- Carries an underwater gripper on the front of a vehicle's skid, and lets it be taken off for service.
- Datum: centre of the gripper's flat rear face, its axis pointing forward.
- The gripper's body is a 36 mm tube, 88 long. Its rear face has two M3 threads at ±9 across and 5 up, and a cable gland with a 16.5 mm flange, 6 below the axis.
- The skid offers two upright lugs with a 10.5 mm gap. Two M5 bolts cross them, 19 and 35 mm behind the datum and 11 above the axis.
- Load: 10 N hanging 214 mm ahead of the datum, plus the gripper's own 0.7 kg.
- Used in fresh and salt water; 40 needed a year.

The gripper needs a stiff grip on a plain tube and a flat tongue between two lugs. Both fit inside one 40 mm bar of 6061-T6, so I bore the cup, mill the tongue from the same bar and anodise it.

The cup is 53 mm deep with a 2 mm wall. A slit 4 mm wide and 40 long lets two hose clips draw it onto the tube. Two M3 screws through the 5 mm floor stop the gripper from turning or sliding out, and a 17 mm hole clears the gland.

The tongue is 10 x 16 mm and 37 long, with a chamfered end to find the lugs' gap. Two bolts, not one, keep the gripper from swinging down. The 10 N load makes 10 x 233 = 2,330 N·mm about the front bolt, or 146 N on the rear one, 16 mm away. Its own weight adds about 50 N, still little for M5.

The part in build123d (millimetres):

```python
"""Gripper holder."""

from math import acos, sin, tan
from build123d import *

EDGE = 0.5
PLAY = 0.025  # a side, between the cup's bore and the gripper's tube
HOLDER_R = 20
HOLDER_LENGTH = 53
HOLDER_FLOOR = 5
HOLDER_SLIT = (4, 40)
HOLDER_SCREWS, HOLDER_SEAT = ((-9, 5), (9, 5)), 3
TONGUE = (10, 16, 37)
TONGUE_RISE = 11
TONGUE_BOLTS = (19, 35)
TONGUE_HOLE = 5.1
TONGUE_LEAD = 0.8
GRIP_TUBE_R = 18
GRIP_GLAND_DROP = 6
PORT_FLANGE = 16.5
RISING, SINKING = (Align.CENTER, Align.CENTER, Align.MIN), (Align.CENTER, Align.CENTER, Align.MAX)
DOWN = Rot(180, 0, 0)
CUT = Mode.SUBTRACT


def outline(*corners, on=Plane.XY):
    """A closed sketch through corners (u, v); a third size rounds the corner, or chamfers it if negative."""
    points, turns = [Vector(c[:2]) for c in corners], []
    for k, (corner, point) in enumerate(zip(corners, points)):
        size = corner[2] if len(corner) > 2 else 0
        back, ahead = (points[k - 1] - point).normalized(), (points[(k + 1) % len(points)] - point).normalized()
        half = acos(max(-1, back.dot(ahead))) / 2
        reach = size / tan(half) if size > 0 else -size
        crown = [point + (back + ahead).normalized() * (size / sin(half) - size)] if size > 0 else []
        turns.append([point + back * reach, *crown, point + ahead * reach] if size else [point])
    with BuildSketch(on) as sketch:
        with BuildLine():
            for before, turn in zip(turns[-1:] + turns, turns):
                Line(before[-1], turn[0])
                if len(turn) > 1:
                    (ThreePointArc if len(turn) == 3 else Line)(*turn)
        make_face()
    return sketch.sketch


def turned(*corners, axis=Axis.Z, mode=Mode.ADD):
    """Revolves a half section of corners (radius, length)."""
    revolve(outline(*corners, on=Plane.XZ if axis == Axis.Z else Plane.XY), axis, mode=mode)


def drill(places, d, depth):
    """Holes at places whose z points out of the face."""
    with Locations(*places):
        Cylinder(d / 2, depth, align=SINKING, mode=CUT)


def seat(places, d, height):
    """Counterbores or spot faces that end at the places."""
    with Locations(*places):
        Cylinder(d / 2, height, align=RISING, mode=CUT)


def holder_screws():
    return [Pos(x, y, -HOLDER_SEAT) * DOWN for x, y in HOLDER_SCREWS]


def tongue_bolts():
    return [Pos(0, TONGUE_RISE, -at) * Rot(0, 90, 0) for at in TONGUE_BOLTS]


bore = GRIP_TUBE_R + PLAY
with BuildPart() as holder:
    turned((0, -HOLDER_FLOOR), (HOLDER_R, -HOLDER_FLOOR), (HOLDER_R, HOLDER_LENGTH, -EDGE), (bore, HOLDER_LENGTH, -EDGE), (bore, 0), (0, 0))
    with BuildSketch(Plane.XY.offset(-HOLDER_FLOOR)):
        with Locations((0, TONGUE_RISE)):
            RectangleRounded(*TONGUE[:2], 1)
    extrude(amount=-TONGUE[2])
    chamfer(holder.edges().group_by(Axis.Z)[0], TONGUE_LEAD)
    drill([p * Pos(0, 0, TONGUE[0] / 2) for p in tongue_bolts()], TONGUE_HOLE, TONGUE[0])
    drill([Pos(0, -GRIP_GLAND_DROP, 0)], PORT_FLANGE + 0.5, HOLDER_FLOOR)
    drill([Pos(x, y) for x, y in HOLDER_SCREWS], 3.4, HOLDER_FLOOR)
    seat(holder_screws(), 6, HOLDER_FLOOR - HOLDER_SEAT)
    with BuildSketch(Plane.XZ):  # the slit that the hose clips draw shut
        with Locations((0, HOLDER_LENGTH)):
            SlotOverall(2 * HOLDER_SLIT[1], HOLDER_SLIT[0], rotation=90)
    extrude(amount=HOLDER_R, mode=CUT)

result = holder.part
```
